Two dummy twin-lens cameras look out of the rear face of a sprayer model. Each is black and carries no electronics. Visitors see them from close by.

Datum for one camera: the centre of its opening in the upright rear wall, on the outside. The wall is 1.5 thick, with a rectangular opening 8.2 wide and 4.2 high. The same block has to fit left and right. A small raised lug stands on the wall with its near edge 7.5 to the outboard side, and vent slots begin 11 below. The cannons above swing out to 18 behind the wall, and the camera should not be the rearmost thing there.

It may be brushed by a hand but carries no set load. Forty a year.

The block is 13.5 wide, 7.5 high and stands 12.5 mm out. That leaves 0.75 mm to the lug and stays inside the cannons' sweep. While the cannons face forward, though, the camera is the rearmost thing. Park them about 140° outward from straight ahead, where they reach 5 mm past it. The block is symmetrical, so one shape serves both sides.

A tenon, 8 × 4 and 3 long, enters the opening with 0.1 mm of glue gap a side. Being rectangular, it sets the camera level without a jig. It reaches 1.5 mm past the wall, and its chamfered end starts easily.

Two blind holes, 2.6 across, 2 deep and 9 apart, read as lenses. The edges that run out from the wall are rounded by 0.8 mm.

Details this small suit resin printing, with the lenses up so that no support touches the face people look at. Black paint follows.

The model, in FreeCAD:

```python
"""Camera block."""

import FreeCAD as App
import Part
from FreeCAD import Vector

LEAD = 0.4  # lead-in chamfer
CAMERA = (13.5, 7.5, 12.5)
CAMERA_TENON = (8, 4, 3)
LENS_D, LENS_PITCH = 2.6, 9

length, width, height = CAMERA
camera = Part.makeBox(length, width, height, Vector(-length / 2, -width / 2, 0))
upright = [e for e in camera.Edges if abs(e.CenterOfMass.z - height / 2) < 1e-3]
camera = camera.makeFillet(0.8, upright)

length, width, depth = CAMERA_TENON
tenon = Part.makeBox(length, width, depth, Vector(-length / 2, -width / 2, -depth))
bottom = [e for e in tenon.Edges if abs(e.CenterOfMass.z + depth) < 1e-3]
tenon = tenon.makeChamfer(LEAD, bottom)
camera = camera.fuse(tenon).removeSplitter()

for x in (-LENS_PITCH / 2, LENS_PITCH / 2):
    lens = Part.makeCylinder(LENS_D / 2, 2, Vector(x, 0, CAMERA[2]), Vector(0, 0, -1))
    camera = camera.cut(lens)

result = camera
Part.show(result)
```
